The middle housing of a small robot joint holds its motor, gear pins, lower output bearing and control board between two covers; 3,000 are needed a year. Measured from the output axis (x toward the motor) and the front mounting face (z forward), the covers meet it at z = -4 and -30, clamped by M2 screws at x = -9.1 and 38.8, y = ±10.9. It takes a 19 × 5 mm bearing at x = 0, front face at z = -16.8, loaded with 575 N; a 22 × 22 mm motor at x = 30.3, front face at z = -3.9, with a 6 mm boss and M2 threads at y = ±6.5; and pins of 1.99, 2.99 (the most loaded) and 1.99 mm at (20.7, 0), (12.08, -5.45) and (11.58, 4.14). The board's face lies at z = -26.4, with M2 screws at (19.6, ±10.2), and 12.4 mm long cable sockets flank the housing, centred at x = 29.7 on the +y side and 31.5 on the other. The motor's heat must get out.

Bearing, motor and pins set every gear centre, so one piece carries them all. I mill it from 6061-T6, which also conducts the motor's heat, and cut all the gear axes in one set-up from the front.

A 6 mm deck carries the bearing: the seat is 5 mm deep, and a 1 mm shoulder with a 16.6 mm hole stops the outer ring. The thickest pin goes 6.6 mm into deck and block, because it takes the largest tooth load. Pin holes are 0.02 mm under the pins, for a press fit.

The motor's face lies 0.1 mm above the rim, so its 1.5 mm seat plate has to stand 1.6 mm proud. A 6 mm hole centres the motor's boss; the 22.1 mm bore only clears the can.

Outer walls are 1.1 mm, with thicker posts round the screws. Both sides are cut away for the plugs. The floor over the board is relieved by 0.8 mm except at four lands, which keeps copper off the metal.

CAD program (build123d, mm):

```python
"""Body."""

import math
from collections import namedtuple
from build123d import *

NOSE = -13
HALF_WIDTH = 20.1
REAR_FACE = -34
BOSS_HEIGHT = 4
EDGE_BREAK = 0.2
INSIDE_R = 1.3
BODY_FRONT, BODY_REAR = -BOSS_HEIGHT, REAR_FACE + BOSS_HEIGHT
BODY_TAIL, BODY_HALF, BODY_R = 42.6, 14.4, 2
WALL = 1.1
REBATE = 0.5
INNER_HALF = BODY_HALF - WALL
CHANNEL_FROM, CHANNEL_TO = 22, {1: 37.4, -1: 38.6}  # the upper and the lower plug's channel, as deep as the wall
SCREW_NOSE_X, SCREW_TAIL_X, SCREW_Y = -9.1, 38.8, 10.9
CASE_SCREWS = [(x, side * SCREW_Y) for x in (SCREW_NOSE_X, SCREW_TAIL_X) for side in (1, -1)]
SCREW_D = 2
SCREW_PITCH = 0.4
SCREW_CLEAR = 2.2
HEAD_BORE_D = 4.3
MOTOR_HEAD_SEAT = -3
POST_R = 2.2
CHAMBER_NOSE, CHAMBER_END_R, CHAMBER_CORNER_R, CHAMBER_SLANT = -10.9, 3, 1.6, 48
DECK_TOP, DECK_UNDER, STEP_TOP = -16.8, -22.8, -9.4
SLANT_X, SLANT_Y = -3.6, 5.2  # the deep rooms pass the nose's screw posts on a slant
PEDESTAL_WIDTH, PEDESTAL_R = 3.5, 2.6  # carries pin 3
MOTOR_SEAT_R, MOTOR_SEAT_TOP, MOTOR_SEAT_FLAT = 12, -2.4, 39.9
TIP_GAP, LEAD_IN = 0.25, 0.3
MOTOR_D = 22
MOTOR_GAP = 0.1
MOTOR_FRONT = -3.9
MOTOR_BOSS_D = 6
MOTOR_SCREW_Y = 6.5
Gear = namedtuple("Gear", "module teeth shift")
MOTOR_PINION = Gear(0.3, 12, 0.5)
WHEELS = {1: Gear(0.3, 52, -0.5), 2: Gear(0.3, 52, -0.5), 3: Gear(0.3, 48, -0.25), 4: Gear(0.4, 35, -0.35)}
PINIONS = {1: Gear(0.3, 16, 0.5), 2: Gear(0.3, 16, 0.25), 3: Gear(0.4, 13, 0.35), 4: Gear(0.5, 13, 0.4)}
OUTPUT_WHEEL = Gear(0.5, 40, -0.4)
AXLE_D = {1: 2, 2: 2.5, 3: 2, 4: 3}
PIN_OF = {1: 1, 2: 2, 3: 3, 4: 2}
PIN_FOOT_D, PIN_UNDER, PIN_PRESS = {1: AXLE_D[1], 2: AXLE_D[4], 3: AXLE_D[3]}, 0.01, 0.02  # all are ground that much under size
PIN_TOP, PIN_L = {1: 2.6, 2: 2.6, 3: 2.4}, {1: 6.3, 2: 26, 3: 15.8}  # the third is a needle roller, DIN 5402-3
PIN_SINK = 0.15
PIN_3_BEARING = 93  # direction from pin 2 to pin 3
Bearing = namedtuple("Bearing", "bore outside width inner_land outer_land z")
LOWER_BEARING = Bearing(10, 19, 5, 12.9, 16, DECK_TOP - 5)  # 6800
DECK_HOLE_D = 16.6
BOARD_TOP = -26.4
STAND_OFF, NOSE_LAND_X, TAIL_LAND_X, SCREW_LAND_R, PIN_BLOCK_R = 0.8, -9.7, 34.2, 2.4, 2.9
BOARD_SCREW_X, BOARD_SCREW_Y = CHANNEL_FROM - SCREW_LAND_R, 10.2
BOARD_SCREWS = [(BOARD_SCREW_X, side * BOARD_SCREW_Y) for side in (1, -1)]
BOARD_THREAD_DEPTH, BOARD_DRILL_DEPTH = 4.2, 5.2


def centres(pinion, wheel):
    return pinion.module * (pinion.teeth + wheel.teeth) / 2


def tip_d(gear):
    return gear.module * (gear.teeth + 2 + 2 * gear.shift)


def polar(radius, degrees, about=(0, 0)):
    return about[0] + radius * math.cos(math.radians(degrees)), about[1] + radius * math.sin(math.radians(degrees))


MOTOR_X = 30.3
PIN_1_X = MOTOR_X - centres(MOTOR_PINION, WHEELS[1])
SECOND_CENTRES, LAST_CENTRES = centres(PINIONS[1], WHEELS[2]), centres(PINIONS[4], OUTPUT_WHEEL)
PIN_2_BEARING = -math.degrees(math.acos((LAST_CENTRES**2 + PIN_1_X**2 - SECOND_CENTRES**2) / (2 * LAST_CENTRES * PIN_1_X)))
PIN_AT = {1: (PIN_1_X, 0), 2: polar(LAST_CENTRES, PIN_2_BEARING)}
PIN_AT[3] = polar(centres(PINIONS[2], WHEELS[3]), PIN_3_BEARING, PIN_AT[2])
GEAR_AT = {n: PIN_AT[pin] for n, pin in PIN_OF.items()}
PIN_MOUTH, PIN_END = {1: MOTOR_SEAT_TOP, 2: DECK_TOP, 3: STEP_TOP}, {pin: PIN_TOP[pin] - PIN_L[pin] for pin in PIN_L}
PIN_HOLE_D = {pin: round(size - PIN_UNDER - PIN_PRESS, 2) for pin, size in PIN_FOOT_D.items()}
MOTOR_SCREWS = [(MOTOR_X, MOTOR_SCREW_Y), (MOTOR_X, -MOTOR_SCREW_Y)]


def rounded(corners):
    """A face through corners (x, y, radius), each rounded by its own radius."""
    runs = []
    for before, (x, y, radius), after in zip([corners[-1], *corners], corners, [*corners[1:], corners[0]]):
        corner = Vector(x, y)
        back, on = ((Vector(*p[:2]) - corner).normalized() for p in (before, after))
        half = math.radians(back.get_angle(on)) / 2
        reach = radius / math.tan(half)
        runs.append((corner + back * reach, corner + (back + on).normalized() * (radius / math.sin(half) - radius), corner + on * reach))
    edges = []
    for (start, middle, end), following in zip(runs, [*runs[1:], runs[0]]):
        if start != end:
            edges.append(Edge.make_three_point_arc(start, middle, end))
        if end != following[0]:
            edges.append(Edge.make_line(end, following[0]))
    face = Face(Wire(edges))
    return face if face.normal_at().Z > 0 else -face


def flipped(corners):
    """The same corners on the other side of the centreline, in the order that closes an outline."""
    return [(x, -y, radius) for x, y, radius in reversed(corners) if y]


def symmetric(corners):
    return rounded(corners + flipped(corners))


def disc(at, diameter):
    return Face(Wire.make_circle(diameter / 2, Plane((*at, 0))))


def patch(x0, x1, y0, y1, radius=0):
    return rounded([(x0, y0, radius), (x1, y0, radius), (x1, y1, radius), (x0, y1, radius)])


def prism(outline, z0, z1, mode=Mode.ADD):
    """Extrudes an outline between two heights of the part that is being built."""
    return extrude(outline.moved(Pos(Z=z0)).faces(), z1 - z0, dir=(0, 0, 1), mode=mode)


def bore(places, diameter, z0, z1, sink=0, drilled=None):
    """Holes from the mouth at z0 to z1, with a lead-in; drilled: (core diameter, z) goes on to a drill's point."""
    way, radius = math.copysign(1, z1 - z0), diameter / 2
    wall = [(radius + sink, z0), (radius, z0 + way * sink)] if sink else [(radius, z0)]
    floor = [(drilled[0] / 2, z1), (drilled[0] / 2, drilled[1]), (0, drilled[1] + way * 0.3 * drilled[0])] if drilled else [(0, z1)]
    tool = Solid.revolve(Face(Wire.make_polygon([(r, 0, z) for r, z in [(0, z0), *wall, (radius, z1), *floor]])), 360, Axis.Z)
    with Locations(*places):
        add(tool, mode=Mode.SUBTRACT)


def channel_outline(side):
    return patch(CHANNEL_FROM, CHANNEL_TO[side], side * INNER_HALF, side * HALF_WIDTH)


def body_outline(inset=0):
    return patch(NOSE + inset, BODY_TAIL - inset, inset - BODY_HALF, BODY_HALF - inset, BODY_R - inset)


def nose_corners(nose, half, post, radius):
    """A pocket's corners round the screw post at the nose."""
    return [(nose, SCREW_Y - post, radius), (SCREW_NOSE_X + post, SCREW_Y - post, post), (SCREW_NOSE_X + post, half, radius)]


def slant_corners(nose):
    return [(nose, SLANT_Y, CHAMBER_END_R), (SLANT_X, INNER_HALF, CHAMBER_END_R)]


def tail_corners(tail, half, post, radius):
    return [(SCREW_TAIL_X - post, half, radius), (SCREW_TAIL_X - post, SCREW_Y - post, post), (tail, SCREW_Y - post, radius)]


def motor_wall_corners():
    """A pocket's end at the wall round the motor."""
    apex = MOTOR_X - MOTOR_SEAT_R / math.sin(math.radians(CHAMBER_SLANT))
    return [(apex + INNER_HALF / math.tan(math.radians(CHAMBER_SLANT)), INNER_HALF, CHAMBER_END_R), (apex, 0, MOTOR_SEAT_R)]


def wheel_room(n):
    return disc(GEAR_AT[n], tip_d(WHEELS[n]) + 2 * TIP_GAP)


def motor_seat_outline():
    with BuildSketch(mode=Mode.PRIVATE) as seat:
        add(disc((MOTOR_X, 0), 2 * MOTOR_SEAT_R))
        add(symmetric([(NOSE, BODY_HALF, 0), *tail_corners(MOTOR_SEAT_FLAT, BODY_HALF, POST_R, 0)]), mode=Mode.INTERSECT)
        add([wheel_room(3), wheel_room(4)], mode=Mode.SUBTRACT)
    return seat.sketch.face()


def chamber_outline():
    return symmetric(nose_corners(CHAMBER_NOSE, INNER_HALF, POST_R, CHAMBER_CORNER_R) + motor_wall_corners())


def well_outline():
    """The gear chamber below its step, round the pedestal of pin 3."""
    x, y = PIN_AT[3]
    with BuildSketch(mode=Mode.PRIVATE) as well:
        add(symmetric(slant_corners(CHAMBER_NOSE) + motor_wall_corners()))
        add(patch(x - PEDESTAL_WIDTH / 2, MOTOR_X, y - PEDESTAL_WIDTH / 2, y + PEDESTAL_WIDTH / 2, PEDESTAL_WIDTH / 2), mode=Mode.SUBTRACT)
        fillet([v for v in well.vertices() if v.X > x + 1 and abs(abs(v.Y - y) - PEDESTAL_WIDTH / 2) < 0.001], PEDESTAL_R)
    return well.sketch.face()


def board_room_outline():
    """The body's room for the board, open to both channels."""
    return symmetric([*nose_corners(NOSE + WALL, INNER_HALF, POST_R, INSIDE_R), (CHANNEL_FROM, INNER_HALF, 0), (CHANNEL_FROM, HALF_WIDTH, 0), *tail_corners(BODY_TAIL - WALL, HALF_WIDTH, POST_R, INSIDE_R)])


def stand_off_outline():
    """The air gap between the board's copper and the body: all of the floor but the four lands."""
    r, y = SCREW_LAND_R, BOARD_SCREW_Y - SCREW_LAND_R
    land = [(BOARD_SCREW_X - r, INNER_HALF, INSIDE_R), (BOARD_SCREW_X - r, y, r), (BOARD_SCREW_X + r, y, r), (BOARD_SCREW_X + r, HALF_WIDTH, 0)]
    return symmetric([*slant_corners(NOSE_LAND_X), *land, (TAIL_LAND_X, HALF_WIDTH, 0)])


def sensor_room_outline():
    """The room between deck and board, round the block that holds pin 2."""
    (x, y), end, r = PIN_AT[2], BOARD_SCREW_X - SCREW_LAND_R, PIN_BLOCK_R
    block = [(end, INNER_HALF, INSIDE_R), (end, y + r, INSIDE_R), (x - r, y + r, r), (x - r, -INNER_HALF, INSIDE_R)]
    return rounded(slant_corners(NOSE_LAND_X) + block + flipped(slant_corners(NOSE_LAND_X)))


front_floor = BODY_FRONT - REBATE
with BuildPart() as body:
    prism(body_outline(), BODY_REAR, BODY_FRONT)
    chamfer(body.edges().filter_by(Plane.XY), EDGE_BREAK)  # the seams
    for side in (1, -1):
        prism(channel_outline(side), BODY_REAR, BODY_FRONT, Mode.SUBTRACT)
    prism(body_outline(WALL), front_floor, BODY_FRONT, Mode.SUBTRACT)
    prism(motor_seat_outline(), front_floor, MOTOR_SEAT_TOP)
    for outline in (chamber_outline(), wheel_room(3), wheel_room(4)):
        prism(outline, STEP_TOP, front_floor, Mode.SUBTRACT)
    prism(well_outline(), DECK_TOP, STEP_TOP, Mode.SUBTRACT)
    prism(board_room_outline(), BODY_REAR, BOARD_TOP, Mode.SUBTRACT)
    prism(stand_off_outline(), BOARD_TOP, BOARD_TOP + STAND_OFF, Mode.SUBTRACT)
    prism(sensor_room_outline(), BOARD_TOP, DECK_UNDER, Mode.SUBTRACT)
    bore([(MOTOR_X, 0)], MOTOR_D + MOTOR_GAP, BOARD_TOP, MOTOR_FRONT)  # breaks through the seat's flat as a slit
    bore([(MOTOR_X, 0)], MOTOR_BOSS_D, MOTOR_FRONT, MOTOR_SEAT_TOP)
    bore(MOTOR_SCREWS, HEAD_BORE_D, MOTOR_SEAT_TOP, MOTOR_HEAD_SEAT)
    bore(MOTOR_SCREWS, SCREW_CLEAR, MOTOR_HEAD_SEAT, MOTOR_FRONT)
    bore([(0, 0)], LOWER_BEARING.outside, DECK_TOP, LOWER_BEARING.z, LEAD_IN)
    bore([(0, 0)], DECK_HOLE_D, LOWER_BEARING.z, DECK_UNDER)
    for pin, end in (PIN_END | {1: MOTOR_FRONT}).items():
        bore([PIN_AT[pin]], PIN_HOLE_D[pin], PIN_MOUTH[pin], end, PIN_SINK)
    bore(CASE_SCREWS, SCREW_CLEAR, front_floor, BODY_REAR)
    bore(BOARD_SCREWS, SCREW_D, BOARD_TOP, BOARD_TOP + BOARD_THREAD_DEPTH, EDGE_BREAK, (SCREW_D - SCREW_PITCH, BOARD_TOP + BOARD_DRILL_DEPTH))

result = body.part
```
